This part joins a panel gripper to a robot's tool flange. Take the flange axis as datum. Above sits a hub, 196 mm across, with a 6 mm high spigot of 99.6 mm, six M10 screws on a 160 mm circle that come from below, and a 10 mm dowel 80 mm from the axis. Below run two slotted beams, 40 mm wide, centred 150 mm either side, which take M8 screws anywhere along their top slots. A hose drum of 348 mm diameter lies on top, on four M6 screws at a 218 mm circle; a hose clamp with an M8 stud stands at 196 mm radius. Seen from the axis, the dowel lies in the beams' direction; the nearest hub screws are 30° to either side of it, the nearest drum screws 45°, and the clamp is 40° counter-clockwise from it, viewed from above. Gripper and panel weigh 76 kg, and the flange can twist with 1580 N m. The robot carries all of this, so weight counts. Volume is 300 a year.

All its neighbours are flat, so a flat plate does the job: 6061-T6, 15 mm thick, laser-cut, then drilled, tapped and reamed. The program draws the tapped and reamed holes at full size, so they are left out of the laser's file and drilled first: 5 mm for M6, 6.8 mm for M8 and 9.8 mm for the dowel.

Its 350 mm width just carries the 348 mm drum and covers both beams, whose outer sides are 170 mm out. The length of 380 mm spreads the beam screws. There are eight, at 115 and 175 mm from the middle. The inner ones sit at 189 mm radius, so their heads stay outside the drum and can be reached. Under the peak twist each carries about 1580 / (4 x 0.189 + 4 x 0.230) = 940 N, little for M8.

The 100 mm centre hole takes the hub's spigot and the reamed 10 mm hole its dowel, so the gripper goes back at the same angle. The plate itself is tapped for drum and clamp, which saves nuts. Edges are chamfered 0.5 mm.

The part in CadQuery (millimetres):

```python
"""Gripper plate."""

import math
import cadquery as cq

CLEARANCE = {3: 3.4, 4: 4.5, 5: 5.5, 6: 6.6, 8: 9, 10: 11, 12: 13.5, 16: 17.5, 20: 22}


def polar(radius, angle, about=(0, 0)):
    return about[0] + radius * math.cos(math.radians(angle)), about[1] + radius * math.sin(math.radians(angle))


def ring(circle, count, about=(0, 0)):
    return [polar(circle / 2, 360 * (k + 0.5) / count, about) for k in range(count)]


def grid(x, y):
    return [(i * x / 2, j * y / 2) for i, j in ((1, 1), (-1, 1), (-1, -1), (1, -1))]


MIDDLE = [(0, 0)]
EDGE_BREAK = 0.5
FLANGE_RECESS = (100, 20)
FLANGE_RING = (160, 6, 10)
DOWEL = (10, 24)
GRIP_PLATE, GRIP_PLATE_CORNER = (380, 350, 15), 20
MAIN_BEAM_GAP = 300
COIL_DRUM_RING = (218, 4, 6)
COIL_EXIT = 220

plate = (
    cq.Workplane("XY")
    .box(*GRIP_PLATE, centered=(True, True, False))
    .edges("|Z").fillet(GRIP_PLATE_CORNER)
    .faces("|Z").edges().chamfer(EDGE_BREAK)
)

# Tapped ones are drawn at the full diameter of their thread.
result = (
    plate.faces(">Z").workplane(origin=(0, 0, 0))
    .pushPoints(grid(350, MAIN_BEAM_GAP) + grid(230, MAIN_BEAM_GAP)).hole(CLEARANCE[8])
    .pushPoints(ring(*FLANGE_RING[:2])).hole(CLEARANCE[FLANGE_RING[2]])
    .pushPoints(MIDDLE).hole(FLANGE_RECESS[0])
    .pushPoints([polar(196, COIL_EXIT)]).hole(8)
    .pushPoints(ring(*COIL_DRUM_RING[:2])).hole(COIL_DRUM_RING[2])
    .pushPoints([(-FLANGE_RING[0] / 2, 0)]).hole(DOWEL[0])
)
```
